- Planet gear in the two-stage drive of a guided vehicle's wheel. The same gear serves both stages.
- Meshes with a sun of 18 teeth and a fixed ring of 72, module 0.8, pressure angle 20°, centre distance 18 mm.
- Turns on a drawn-cup needle bearing, 12 outside and 10 long, which is pressed into it.
- Runs between two hardened washers, 15 across, whose faces stand 12.3 mm apart.
- Worst load: 87 N m at the second stage's carrier, shared by three planets. Both directions of drive.
- Up to 1,600 rpm on its pin, in grease.
- 300 a year.

The centre distance sets the count: 2 × 18 / 0.8 - 18 = 27 teeth.

Each pin carries 87,000 / (3 × 18) = 1,611 N, half from the sun and half from the ring, so about 806 N per tooth. Over a width of 12 that is 806 / (12 × 0.8) = 84 MPa, or some 220 MPa with the tooth's form factor. It bends the tooth one way at the sun and the other way at the ring, on every turn. That calls for a hard skin on a tough core: 16MnCr5, turned, hobbed and case-hardened.

A width of 12 also leaves 0.3 mm of end play between the washers. The bore is ground after hardening, to 11.98, the lower limit of N6, so that it grips the thin bearing cup and keeps it round. Between bore and tooth root 3.8 mm of steel remain. Small chamfers at both ends lead the cup in.

The model, in CadQuery:

```python
"""Planet."""

import math
import cadquery as cq

WHEEL_W = 50
GEAR_MODULE = 0.8
PLANET_TEETH = 27
GEAR_BACKLASH = 0.06
PLANET_W = 12
NEEDLE_SEAT = 11.98


def polar(radius, angle):
    return (radius * math.cos(math.radians(angle)), radius * math.sin(math.radians(angle)))


def flank(module, teeth, backlash, addendum, dedendum, count=5):
    """Radius and half angle of a 20 degree involute tooth, from root to tip."""
    pitch, pressure = module * teeth / 2, math.radians(20)
    base, root, tip = pitch * math.cos(pressure), pitch - dedendum * module, pitch + addendum * module
    involute = lambda angle: math.tan(angle) - angle
    half = lambda r: math.degrees((math.pi * module / 2 - backlash) / (2 * pitch) + involute(pressure) - involute(math.acos(min(1, base / r))))
    start = max(base, root)
    radii = [root] * (root < base) + [start + (tip - start) * (k / (count - 1)) ** 1.4 for k in range(count)]
    return [(r, half(r)) for r in radii]


def gear(module, teeth, backlash, addendum=1, dedendum=1.25):
    """Outline of a spur gear with a tooth on +x."""
    side, step = flank(module, teeth, backlash, addendum, dedendum), 360 / teeth
    (root, root_half), (tip, _) = side[0], side[-1]
    outline = cq.Workplane("XY").moveTo(*polar(root, -root_half))
    for middle in (k * step for k in range(teeth)):
        rise = [polar(r, middle - half) for r, half in side]
        fall = [polar(r, middle + half) for r, half in reversed(side)]
        outline = (
            outline.lineTo(*rise[1])
            .spline(rise[2:], includeCurrent=True)
            .threePointArc(polar(tip, middle), fall[0])
            .spline(fall[1:-1], includeCurrent=True)
            .lineTo(*fall[-1])
            .threePointArc(polar(root, middle + step / 2), polar(root, middle + step - root_half))
        )
    return outline.close()


PLANET_D = GEAR_MODULE * (PLANET_TEETH + 2)

# ring with a chamfered needle seat
blank = (
    cq.Workplane("XY")
    .circle(PLANET_D / 2)
    .circle(NEEDLE_SEAT / 2)
    .extrude(PLANET_W)
    .edges(cq.selectors.RadiusNthSelector(0))
    .chamfer(0.3)
)

toothed = gear(GEAR_MODULE, PLANET_TEETH, GEAR_BACKLASH, 1.1).extrude(WHEEL_W, both=True)

result = blank.intersect(toothed)
```
